The moving coil of a balance needs a core to be wound on, which then travels with it round a fixed magnet.

- Coil: 32 mm inside, 10 mm high, of enamelled 0.15 mm wire, bonded to this part.
- Above the coil lies a carrier sheet, 1.5 mm thick with a 32.2 mm hole. This part must centre the coil in that hole.
- Inside stands a magnet stack 30 mm across. Keep at least 0.5 mm of air all round.
- Force along the axis: 2.4 N. Heat from the coil: 0.2 W.
- The coil's swing should be damped without contact.
- A scratch in the enamel must not short the wire to this part.
- Yearly need: 2,000.

Between the 30 mm magnet and the 32 mm coil there is 1 mm a side, and half of it must stay air. I give the wall 0.3 mm and the air 0.7 mm, so the bore is 31.4 mm.

Aluminium can be turned that thin from tube, with outside, bore and parting cut in one chucking, so that they run true to each other. It also forms a closed conducting ring in the magnet's field. When it moves, the current induced in it brakes the swing, which a plastic core would not do. It spreads the coil's heat as well. Anodising insulates it from the wire.

The length is 11.5 mm: 10 mm for the coil and 1.5 mm that stands up into the carrier's hole, with 0.1 mm of play all round. It weighs about 1 g.

CAD program (CadQuery, mm):

```python
"""Coil former. The coil is wound on it, and its upper end centres the coil in the carrier."""

import cadquery as cq

FORMER_BORE = 31.4
COIL_BORE = 32
COIL_H = 10
CARRIER_T = 1.5

height = COIL_H + CARRIER_T

result = cq.Workplane("XY").circle(COIL_BORE / 2).circle(FORMER_BORE / 2).extrude(height)
```
